- Carries the flight pack of an RC helicopter into its nose and plugs it in; drawn out by hand, without tools, it cuts the power.
- Datum: the socket's mating face; x forward.
- Pack: 105 x 34 x 21, 165 g, rear end at x 17.5, held by a 12 mm strap and double-sided tape.
- XT60 plug: body 16 x 8 x 9 long with finger grips in its sides, axis 6 above the pack's underside. It passes an opening 19 wide.
- Tray: side grooves 38.4 apart at their bottoms and 1.9 high, from x 14.5 to 111.5. The floor lies 1.3 below them and 9 below the socket's axis.
- Catch: a slot through the 2 mm floor, x 102.5 to 108, 17 wide.
- Load: 9 N forward in a 5 g landing.
- One a year.

Guide, plug holder and latch are wanted in one piece, and there is only one to make, so I print it in PA12 powder. The plate is 1.5 mm thick and 38 wide, which leaves 0.2 mm of play all round in the grooves. Both edges are notched for the strap, so it cannot slide along.

At the rear a cradle, open at the top, holds the plug, with ribs in its finger grips. The push and pull of the contacts then go into the sled and not into the leads.

The latch is a tongue 16 wide, 1.3 thick and 41 long under the nose, with a 0.6 mm barb in the floor's slot. Lifting the barb out strains the root by about 1.5 × 1.3 × 0.6/30² = 0.13%, which nylon bears for years. The 9 N presses on 16 × 0.6 mm, about 1 MPa. The tip stands 7 mm out of the tray for the fingers.

The part in build123d (millimetres):

```python
"""Battery sled. Its edges run in the tray's grooves and its rear end holds the pack's plug; the latch under its nose is pinched up to draw it out.

The socket's mating face lies at x = 42.5 here, and its axis at y = 0, z = -52."""

import math
from build123d import *

X = Vector(1, 0, 0)
Y = Vector(0, 1, 0)
GLUE_GAP = 0.1
PLATE_Z = (-63, -61)
TOWER_BACK = 42.5
BATTERY, BATTERY_X, BATTERY_Z, STRAP_X, STRAP_W = (105, 34, 21), 60, -58, 72, 12
SLED_X = (58, 148)
SLED_Y = 19
SLED_T = 1.5
SLED_PLAY = 0.2
SLED_HOLDER = (18.6, 11)
LATCH_X = (120, 161)
LATCH_W = 16
LATCH_T = 1.3
LATCH_BARB = 0.6
CATCH_X = (145, 150.5)
PLUG = (16, 8, 9)
PLUG_Z = -52
PLUG_GRIP = (3, 0.6)


def block(xs, ys, zs, mode=Mode.ADD):
    add(Solid.make_box(*(abs(b - a) for a, b in (xs, ys, zs)), Plane((min(xs), min(ys), min(zs)))), mode=mode)


def both(half):
    return -half, half


def rounded(points, closed=False):
    """Start, middle and end of the arc at each corner (x, y, z, radius)."""
    ends, n = [], len(points)
    for k, (*p, radius) in enumerate(points):
        p = Vector(*p)
        if not radius or not closed and k in (0, n - 1):
            ends.append((p, None, p))
            continue
        u, v = ((Vector(*points[j % n][:-1]) - p).normalized() for j in (k - 1, k + 1))
        half = math.radians(u.get_angle(v)) / 2
        reach = radius / math.tan(half)
        ends.append((p + u * reach, p + (u + v).normalized() * (radius / math.sin(half) - radius), p + v * reach))
    return ends


def path(points, closed=False):
    """Straight lines through the points, with an arc at each corner that has a radius."""
    ends, edges, n = rounded(points, closed), [], len(points)
    for k, (a, middle, b) in enumerate(ends):
        if middle is not None:
            edges.append(Edge.make_three_point_arc(a, middle, b))
        if closed or k < n - 1:
            edges.append(Edge.make_line(b, ends[(k + 1) % n][0]))
    return Wire(edges)


def outline(points, plane=Plane.XY):
    """A face from corners (u, v) or (u, v, radius)."""
    return plane * Face(path([(p[0], p[1], 0, p[2] if len(p) > 2 else 0) for p in points], closed=True))


def prism(points, plane, start, end, mode=Mode.ADD):
    extrude(outline(points, plane.offset(start)), amount=end - start, dir=plane.z_dir, mode=mode)


SIDE_VIEW = Plane((0, 0, 0), X, -Y)  # u is x, v is z; it looks from the right
LATCH_Z = PLATE_Z[1] + SLED_PLAY

low, half, (root, tip), barb = BATTERY_Z - SLED_T, BATTERY[1] / 2, LATCH_X, CATCH_X[1] - SLED_PLAY
width, high = SLED_HOLDER
strap = (STRAP_X - STRAP_W / 2 - 0.5, STRAP_X + STRAP_W / 2 + 0.5)
edge = [(TOWER_BACK + 1, width / 2), (SLED_X[0] - 3, width / 2), (SLED_X[0] - 1, half), (SLED_X[0] + 2, SLED_Y), (strap[0], SLED_Y), (strap[0], half), (strap[1], half), (strap[1] + 2, SLED_Y), (SLED_X[1], SLED_Y)]
with BuildPart() as part:
    prism(edge + [(x, -y) for x, y in edge[::-1]], Plane.XY, low, BATTERY_Z)
    prism([(x, y, 3) for x, y in ((strap[1] + 3, -12), (root - 7, -12), (root - 7, 12), (strap[1] + 3, 12))], Plane.XY, low, BATTERY_Z, Mode.SUBTRACT)
    block((root, SLED_X[1]), both(LATCH_W / 2 + 0.5), (low, BATTERY_Z), Mode.SUBTRACT)
    prism([(root - 6, low), (root - 4, LATCH_Z), (barb - 4, LATCH_Z), (barb - 0.8, PLATE_Z[1] - LATCH_BARB), (barb, PLATE_Z[1] - LATCH_BARB), (barb, LATCH_Z), (tip - 3, LATCH_Z), (tip - 1, LATCH_Z - 1), (tip, LATCH_Z - 1),
           (tip, LATCH_Z + LATCH_T)], SIDE_VIEW, *both(LATCH_W / 2))
    prism([(TOWER_BACK + SLED_PLAY, 1 - width / 2), (TOWER_BACK + 1, -width / 2), (TOWER_BACK + high, -width / 2), (TOWER_BACK + high, width / 2), (TOWER_BACK + 1, width / 2), (TOWER_BACK + SLED_PLAY, width / 2 - 1)], Plane.XY, low, PLUG_Z + PLUG[1] / 2)
    middle, rib = TOWER_BACK + PLUG[2] / 2, PLUG_GRIP[0] / 2 - GLUE_GAP
    for xs, y in (((TOWER_BACK, middle - rib), PLUG[0] / 2), ((middle + rib, TOWER_BACK + PLUG[2] + GLUE_GAP), PLUG[0] / 2), ((TOWER_BACK, BATTERY_X), PLUG[0] / 2 - PLUG_GRIP[1])):
        block(xs, both(y + GLUE_GAP), (PLUG_Z - PLUG[1] / 2, PLUG_Z + PLUG[1]), Mode.SUBTRACT)

result = part.part
```
